Design the cover that keeps dust and fingers out of an optical encoder and guides its plug. Heights are from the motor's rear face, positions from the shaft's axis.
- It fits round a base plate 3 thick, 53 across, with a nose that reaches 46.8 above the axis.
- Inside turn a disc 50.8 across, at 7.8 to 8, and a hub that ends at 13.5.
- A circuit board 28 wide lies at 35.4 to 37 above the axis and reaches from 3.3 to 14.5. It hangs on thin pins, and pulling the plug must not lift it off.
- Two countersunk M2.5 x 16 screws go into the base at (±16.3, 23.8).
- The plug enters from above. It is 12.7 x 5.08, centred at 7, with a key and latch 4 wide on its rear side. The base forms the wall opposite. A finger must reach the latch.
- Room: 27 deep, 65 wide, 55 above the axis.
- 5,000 a year, at up to 80 °C.

A thin shell with a socket built in is a moulding; PBT-GF30 takes the heat. The walls are 1.5 with 1° of draft, and the outside follows the disc as a 56.4 circle that narrows to a nose for board and plug.

The roof's inside lies at 15, which clears the board by 0.5 and the hub by 1.5. Two posts carry the screws down to the base. The rim ends 0.3 above the motor, so the screws clamp the posts and the rim never lifts them.

The plug's window is 13.6 wide and reaches up to 9.8. A keyway of 4.6 x 1.5 in its rear wall admits the key one way round only. A notch in the nose gives a finger access to the latch.

Two ribs stand 0.2 to 0.3 above the board's ends and overlap them by 1. When the plug is drawn, the pins take the pull first; if they give by that much, the ribs stop the board before it lifts off.

The model, in build123d:

```python
"""Encoder cover."""

import math
from build123d import *

MOULD_DRAFT = 1
LEAD_IN = 0.3
ENCODER_D, ENCODER_H, NOSE_TOP, NOSE_HALF, NOSE_R = 56.4, 16.5, 48.5, 9.8, 6
COVER_WALL = 1.5
COVER_RIM = 0.3
COVER_EDGE_R = 1.5
WINDOW_W, NOTCH_DEPTH = 13.6, 2.5
SOCKET_TOP = NOSE_TOP - NOTCH_DEPTH
BASE_T = 3
COVER_SCREWS = [(-16.3, 23.8), (16.3, 23.8)]
SMALL_HOLE = 2.8
SMALL_HEAD = 5.6
POST_D, RIB_T, RIB_L, LEDGE_GRIP, LEDGE_PLAY = 5, 0.9, 6, 1, 0.3
BOARD_L = 28
BOARD_T = 1.6
BOARD_AT = 35.4
HEADER_H = 7
SOCKET_T = 5.6
KEYWAY_W = 4.6
KEYWAY_H = 1.5
WINDOW_TOP = HEADER_H + SOCKET_T / 2
BELOW = (Align.CENTER, Align.CENTER, Align.MAX)
ABOVE = (Align.CENTER, Align.CENTER, Align.MIN)


def turned(point, angle):
    x, y = point
    c, s = math.cos(math.radians(angle)), math.sin(math.radians(angle))
    return x * c - y * s, x * s + y * c


def slope(angle):
    return math.tan(math.radians(angle))


def encoder_outline(inset):
    """A circle round the disc that narrows to a nose with round corners."""
    reach, nose_y = ENCODER_D / 2 - inset, NOSE_TOP - NOSE_R
    lean = math.degrees(math.atan2(nose_y, NOSE_HALF) - math.acos((ENCODER_D / 2 - NOSE_R) / math.hypot(NOSE_HALF, nose_y)))
    start, off = turned((reach, 0), lean), turned((NOSE_R - inset, 0), lean)
    end, top = (NOSE_HALF + off[0], nose_y + off[1]), (NOSE_HALF, NOSE_TOP - inset)
    left = lambda p: (-p[0], p[1])
    with BuildSketch() as outline:
        with BuildLine():
            ThreePointArc(left(start), (0, -reach), start)
            Line(start, end)
            RadiusArc(end, top, inset - NOSE_R)
            Line(top, left(top))
            RadiusArc(left(top), left(end), inset - NOSE_R)
            Line(left(end), left(start))
        make_face()
    return outline.sketch


def revolved(profile):
    """A solid of revolution about Z from (diameter, z) corners."""
    with BuildPart() as solid:
        with BuildSketch(Plane.XZ):
            Polygon(*[(d / 2, z) for d, z in profile], align=None)
        revolve(axis=Axis.Z)
    return solid.part


def drafted(outline, start, end, draft):
    """An outline drawn from one height to another, narrowing by the draft."""
    with BuildPart() as solid:
        extrude(Pos(0, 0, start) * outline, amount=abs(end - start), dir=(0, 0, math.copysign(1, end - start)), taper=draft)
    return solid.part


def block(width, low, high):
    """A rectangle that is centred across, from one height above the axis to another."""
    with BuildSketch() as outline:
        with Locations((0, low)):
            Rectangle(width, high - low, align=(Align.CENTER, Align.MIN))
    return outline.sketch


def cover_room():
    """What the cover leaves hollow, with the window for the plug."""
    roof = ENCODER_H - COVER_WALL
    with BuildPart() as room:
        add(drafted(encoder_outline(COVER_WALL), COVER_RIM, roof, MOULD_DRAFT))
        fillet(room.edges().group_by(Axis.Z)[-1], COVER_WALL / 3)
        # The socket's side and rear walls, its window and its keyway; the plug's latch catches under the rear wall
        add(drafted(block(WINDOW_W + 2 * COVER_WALL, SOCKET_TOP - COVER_WALL, NOSE_TOP), BASE_T + LEAD_IN, roof, -MOULD_DRAFT / 2), mode=Mode.SUBTRACT)
        add(drafted(block(WINDOW_W, NOSE_TOP - NOSE_R, NOSE_TOP + 1), WINDOW_TOP, COVER_RIM, -MOULD_DRAFT))
        add(drafted(block(KEYWAY_W, NOSE_TOP - NOSE_R, NOSE_TOP + 1), WINDOW_TOP, WINDOW_TOP + KEYWAY_H, MOULD_DRAFT))
        # Posts for the two screws
        with Locations(*[(x, y, BASE_T) for x, y in COVER_SCREWS]):
            Cone(POST_D / 2, POST_D / 2 + (ENCODER_H - BASE_T) * slope(MOULD_DRAFT / 2), ENCODER_H - BASE_T, align=ABOVE, mode=Mode.SUBTRACT)
        # Two ribs tie them to the wall, and two keep the board down when the plug is pulled
        ledges = [(side * (BOARD_L / 2 - LEDGE_GRIP), BOARD_AT + BOARD_T + LEDGE_PLAY + RIB_T / 2) for side in (-1, 1)]
        with Locations(*[(x + math.copysign(RIB_L / 2, x), y) for x, y in COVER_SCREWS + ledges]):
            add(drafted(block(RIB_L, -RIB_T / 2, RIB_T / 2), BASE_T + LEAD_IN, ENCODER_H, -MOULD_DRAFT / 2), mode=Mode.SUBTRACT)
    return room.part


def post_bore():
    top = ENCODER_H - (SMALL_HEAD - SMALL_HOLE) / 2
    return revolved([(0, BASE_T), (SMALL_HOLE + 2 * (top - BASE_T) * slope(0.6), BASE_T), (SMALL_HOLE, top), (0, top)])


with BuildPart() as cover:
    add(drafted(encoder_outline(0), COVER_RIM, ENCODER_H, MOULD_DRAFT))
    fillet(cover.edges().group_by(Axis.Z)[-1], COVER_EDGE_R)
    add(cover_room(), mode=Mode.SUBTRACT)
    # The notch in the nose, where a finger presses the plug's latch
    add(drafted(block(WINDOW_W, SOCKET_TOP, NOSE_TOP + 1), WINDOW_TOP, ENCODER_H, -MOULD_DRAFT), mode=Mode.SUBTRACT)
    with Locations(*[(x, y, ENCODER_H) for x, y in COVER_SCREWS]):
        Cone(SMALL_HOLE / 2, SMALL_HEAD / 2, (SMALL_HEAD - SMALL_HOLE) / 2, align=BELOW, mode=Mode.SUBTRACT)
    with Locations(*COVER_SCREWS):
        add(post_bore(), mode=Mode.SUBTRACT)

result = cover.part
```
